The front left arm of a toy quadcopter is a trough, open below. Close it, and give the craft a foot there. Datum: rotor axis, X outward along the arm, z = 0 at the arm's underside; mm.

- The trough's rim is at z 4, 11.4 wide, and 20 at the pod. Its 1.4 mm screws, 6 long, enter at (−34, 0) and (−11, ±6.3).
- The hinge is at (−76, 5.4). Within 17 of it, stay above z 4.
- Motor: 7 mm can, x −26 to −10, axis z 5.5. It needs cooling air, and must be held up in the trough and kept from turning by two 1.3 mm silicone pads.
- Rotor shaft: lower bush, 4 across and 2 long, z −0.3 to 1.7. The gear above it is 16.4 across, underside z 2.5.
- Rotor guard: hooks into 3.6 mm square windows at (−3.5, ±5.4).
- Ground: z −29. One foot may take the whole craft, 1.1 N, and hard landings.

Yearly need: 300,000.

Foot, bush seat and motor clamp can share one ABS moulding, because all of them open up or down. Walls are 1 mm.

The leg stands just outboard of the shaft and tapers to a dished sole of 4.8 x 7.4 mm at z −29. It is hollow from above, which saves mass and keeps the wall even.

A saddle across the middle of the can holds it up, and its horns locate the cover in the trough. The floor is at z 1 and the can's underside at z 2, so the 1.3 mm pads are squeezed by 0.3 mm, or 23%. Four slots beside the saddle cool the motor.

A 6 mm boss holds the bush on six lands that yield under the press. Screw heads sit 1.6 mm deep, which leaves 3.6 mm of screw in the arm. Small catches at the windows are meant to hold the guard's clips. Toward the hinge only a thin flap remains, above z 4, to cover the wires.

The model, in CadQuery:

```python
"""Front left cover. The origin is on the hinge axis, not the brief's rotor axis, which is at (76, -5.4); X, Y and Z run as in the brief.
It is drawn as the right cover, with the rotor axis at (76, 5.4), and mirrored at the end."""

import math
import cadquery as cq

WALL = 1.0
DRAFT = 1.0
RIB_DRAFT = 0.6
RIB = 1.1
LEAD_IN = 0.3
LAND_W = 0.25
BUSH_CRUSH = 0.06
CLEAR_D = 1.6
COUNTERBORE_D = 3.0
ARM_LEVEL, ARM_LENGTH, ARM_OFFSET, ARM_ELBOW = 29, 76, 5.4, (7.5, 0.5)
ARM_HALF = 5.7
ARM_SEAM = 4
ARM_EDGE = 0.8
STEP_X, STEP_SKEW, STEP_RUN = 21, 30, 3
POD = [(-13.6, ARM_HALF, 0.8), (-13, 8.7, 2), (-9.6, 8.7, 2), (-8, 7.4, 1), (-4.8, 10, 8), (3.8, 10, 10), (15.6, 0, 6)]
EAR_SCREW, MID_SCREW, SCREW_SEAT = (-11, 6.3), -34, 1.6
VENTS_X, VENT_Y, VENT_SIZE = (-20.6, -14.9), 1.55, (3.8, 2)
GUARD_WINDOW, GUARD_WINDOW_SIZE = (-3.5, 5.4), 3.6
SHAFT_BOSS_D, SHAFT_BOSS_H = 6, 1.3
DIMPLE_D, DIMPLE_DEPTH, LEG_DIMPLE = 1.5, 0.15, (5.6, 0)
LEG_ROOT, LEG_TIP = [(1.9, 6, 0.6), (10.6, 5.2, 4.7)], [(3.2, 3.7, 0.6), (8, 3.5, 3)]
MOTOR_D = 7
MOTOR_Z = 5.5
CROWN_R = (7, 8)
CROWN_ROOT = 2.1
GEAR_WEB = 0.9
BUSH_D, BUSH_L, BUSH_Z = 4, 2, (-0.3, 10.5)  # ISO 2795 bush 1.5 x 4 x 2
RUNNING_PLAY = 0.04
GEAR_SEAT = (MOTOR_Z - CROWN_ROOT - GEAR_WEB, 7)
BIG = 300  # size of the blocks that trim the arm


def slope(degrees):
    return math.tan(math.radians(degrees))


def polar(radius, degrees):
    return radius * math.cos(math.radians(degrees)), radius * math.sin(math.radians(degrees))


def oblong(x0, x1, y0, y1, radius=0):
    return [(x0, y0, radius), (x1, y0, radius), (x1, y1, radius), (x0, y1, radius)]


def both_sides(half):
    return [*half, *((x, -y, r) for x, y, r in reversed(half))]


def outline(corners, inset=0.0):
    """A closed wire through corners (x, y) or (x, y, radius), moved in by inset."""
    if sum(a[0] * b[1] - b[0] * a[1] for a, b in zip(corners, [*corners[1:], corners[0]])) < 0:
        corners = corners[::-1]
    points, turns = [cq.Vector(c[0], c[1], 0) for c in corners], []
    for k, corner in enumerate(corners):
        come = (points[k] - points[k - 1]).normalized()
        go = (points[(k + 1) % len(points)] - points[k]).normalized()
        angle = math.atan2(come.cross(go).z, come.dot(go))
        inward = cq.Vector(0, 0, 1).cross(come + go).normalized()
        tip = points[k] + inward * (inset / math.cos(angle / 2))
        if len(corner) > 2 and corner[2]:
            radius = max(corner[2] - inset * math.copysign(1, angle), 0.15)
            run, sag = radius * math.tan(abs(angle) / 2), radius * (1 / math.cos(angle / 2) - 1)
            turns.append([tip - come * run, tip + inward * math.copysign(sag, angle), tip + go * run])
        else:
            turns.append([tip])
    edges = []
    for turn, following in zip(turns, [*turns[1:], turns[0]]):
        if len(turn) > 1:
            edges.append(cq.Edge.makeThreePointArc(*turn))
        edges.append(cq.Edge.makeLine(turn[-1], following[0]))
    return cq.Wire.assembleEdges(edges)


def drafted(corners, z0, z1, draft=DRAFT, inset=0.0, edge=0.0):
    """An outline at z0 that draws in toward z1; edge rounds its far rim."""
    near = outline(corners, inset).moved(cq.Location((0, 0, z0)))
    far = outline(corners, inset + slope(draft) * abs(z1 - z0)).moved(cq.Location((0, 0, z1)))
    solid = cq.Workplane(obj=cq.Solid.makeLoft([near, far], True))
    if edge:
        solid = solid.faces(">Z" if z1 > z0 else "<Z").edges().fillet(edge)
    return solid


def rib(corners, tip, root):
    """An outline at its tip that thickens toward its root."""
    return drafted(corners, tip, root, -RIB_DRAFT)


def turned(profile):
    """A round feature through (radius, height) points."""
    points = [(0, profile[0][1]), *profile, (0, profile[-1][1])]
    return cq.Workplane("XZ").polyline(points).close().revolve(360, (0, 0, 0), (0, 1, 0))


def ribbed_bore(d, mouth, floor, crush=BUSH_CRUSH, lead=LEAD_IN):
    """A seat for a pin of diameter d: wider than the pin, but for the lands that the pin crushes."""
    seat = turned([(d / 2 + 0.1, mouth), (d / 2 + 0.1, floor)])
    land = cq.Workplane(origin=(0, 0, floor)).rect(2 * d, LAND_W).extrude(mouth - floor)
    for angle in (0, 60, 120):
        seat = seat.cut(land.rotate((0, 0, 0), (0, 0, 1), angle))
    return seat.union(turned([(d / 2 + lead, mouth), ((d - crush) / 2, mouth - lead - crush / 2), ((d - crush) / 2, floor)]))


def arm_neck():
    return [(ARM_ELBOW[0], ARM_OFFSET + ARM_HALF, 1.5), (ARM_ELBOW[1], 5, 1.2), (-2, 0, 1.2), (3.5, -3.5, 1.2), (7.8, ARM_OFFSET - ARM_HALF, 6)]


def arm_plan():
    pod = [(ARM_LENGTH + x, y, r) for x, y, r in POD]
    inner = [(x, ARM_OFFSET - y, r) for x, y, r in pod[:-1]]
    outer = [(x, ARM_OFFSET + y, r) for x, y, r in reversed(pod)]
    return [*inner, *outer, *arm_neck()]


def arm_screws():
    x, y = EAR_SCREW
    return [(MID_SCREW, 0), (x, y), (x, -y)]


def step_plane(z, normal_z, rise):
    """The skew plane through height z at STEP_X; its normal points into the thick part of the arm."""
    return cq.Plane(
        origin=(STEP_X, ARM_OFFSET, z),
        xDir=(*polar(1, STEP_SKEW + 90), 0),
        normal=(*polar(rise, STEP_SKEW), normal_z),
    )


def cover_skin(inset=0.0):
    skin = drafted(
        arm_plan(),
        ARM_SEAM + bool(inset),
        inset,
        inset=inset - slope(DRAFT) * bool(inset),
        edge=0 if inset else ARM_EDGE,
    )
    ramp = step_plane(ARM_SEAM, STEP_RUN, ARM_SEAM)
    skin = skin.intersect(cq.Workplane(ramp).workplane(offset=inset).rect(BIG, BIG).extrude(BIG))
    tip = -ARM_LEVEL + inset * 1.9
    ends = [
        outline(both_sides(half), inset).moved(cq.Location((ARM_LENGTH, ARM_OFFSET, z)))
        for half, z in ((LEG_ROOT, 0.9 + inset), (LEG_TIP, tip))
    ]
    return skin.union(cq.Workplane(obj=cq.Solid.makeLoft(ends, True)))


def arm_cover():
    axis = (ARM_LENGTH, ARM_OFFSET, 0)

    # closes the cable channel of the root
    flap = (
        drafted(arm_plan(), ARM_SEAM, ARM_SEAM + RIB, 0, WALL + 0.12)
        .intersect(cq.Workplane(step_plane(0, 0, 1)).workplane(offset=1).rect(BIG, BIG).extrude(-BIG))
        .intersect(cq.Workplane("YZ").workplane(offset=5.2).rect(BIG, BIG).extrude(BIG))
    )

    # shuts the can in; its horns pilot the cover in the beam
    x = sum(VENTS_X) / 2
    can = cq.Workplane("YZ", origin=(x, 0, MOTOR_Z)).circle((MOTOR_D + RUNNING_PLAY) / 2).extrude(5, both=True)
    saddle = (
        rib(oblong(x - RIB / 2, x + RIB / 2, -4.55, 4.55), MOTOR_Z - 0.6, WALL / 2)
        .union(rib(oblong(x - RIB / 2 - 0.1, x + RIB / 2 + 0.1, -5.1, 5.1), ARM_SEAM - 0.2, WALL / 2))
        .cut(can)
    )

    shaft_boss = turned([
        (SHAFT_BOSS_D / 2 - 0.4, -SHAFT_BOSS_H),
        (SHAFT_BOSS_D / 2, 0.4 - SHAFT_BOSS_H),
        (SHAFT_BOSS_D / 2, BUSH_Z[0] + BUSH_L),
    ])
    cover = (
        cover_skin()
        .cut(cover_skin(WALL))
        .union(flap)
        .union(saddle.translate(axis))
        .union(shaft_boss.translate(axis))
        .cut(ribbed_bore(BUSH_D, BUSH_Z[0] + BUSH_L, BUSH_Z[0]).translate(axis))
    )

    root = WALL * 0.8
    post = turned([(4.1 / 2, ARM_SEAM), (4.1 / 2 + slope(RIB_DRAFT) * (ARM_SEAM - root), root)])
    for sx, sy in arm_screws():
        cover = cover.union(post.translate((ARM_LENGTH + sx, ARM_OFFSET + sy, 0)))
    screws = cq.Workplane(origin=axis).pushPoints(arm_screws())
    cover = cover.cut(screws.circle(COUNTERBORE_D / 2).extrude(SCREW_SEAT))
    cover = cover.cut(screws.circle(CLEAR_D / 2).extrude(ARM_SEAM))

    # room for the gear
    gear_r, gear_floor = CROWN_R[1] + 0.45, GEAR_SEAT[0] - 0.4
    gear_room = turned([(gear_r + slope(DRAFT) * (ARM_SEAM - gear_floor), ARM_SEAM), (gear_r, gear_floor)])
    cover = cover.cut(gear_room.translate(axis))

    below = cq.Workplane(origin=(ARM_LENGTH, ARM_OFFSET, -1))
    vents = below.pushPoints([(vx, y) for vx in VENTS_X for y in (-VENT_Y, VENT_Y)]).slot2D(*VENT_SIZE).extrude(WALL + 1.01)
    windows = (
        below.pushPoints([(GUARD_WINDOW[0], y) for y in (-GUARD_WINDOW[1], GUARD_WINDOW[1])])
        .rect(GUARD_WINDOW_SIZE, GUARD_WINDOW_SIZE)
        .extrude(WALL + 1.01)
    )
    cover = cover.cut(vents).cut(windows)

    for y in (-GUARD_WINDOW[1], GUARD_WINDOW[1]):  # catches for the clip of a rotor guard
        catch = drafted(
            oblong(GUARD_WINDOW[0] + 0.2, GUARD_WINDOW[0] + 2.8, y - 1.35, y + 1.35, 0.6),
            0.8, -SHAFT_BOSS_H, 0, edge=0.4,
        )
        cover = cover.union(catch.translate(axis))

    recess = drafted(both_sides(LEG_TIP), -ARM_LEVEL, 0.8 - ARM_LEVEL, 5, 0.75)
    cover = cover.cut(recess.translate(axis))

    # a shallow round mark in a face that looks down
    z = 0.8 - ARM_LEVEL
    dimple = turned([(DIMPLE_D / 2, z), (DIMPLE_D / 2 - 2 * DIMPLE_DEPTH, z + DIMPLE_DEPTH)])
    return cover.cut(dimple.translate((ARM_LENGTH + LEG_DIMPLE[0], ARM_OFFSET + LEG_DIMPLE[1], 0)))


result = arm_cover().mirror("XZ")
```
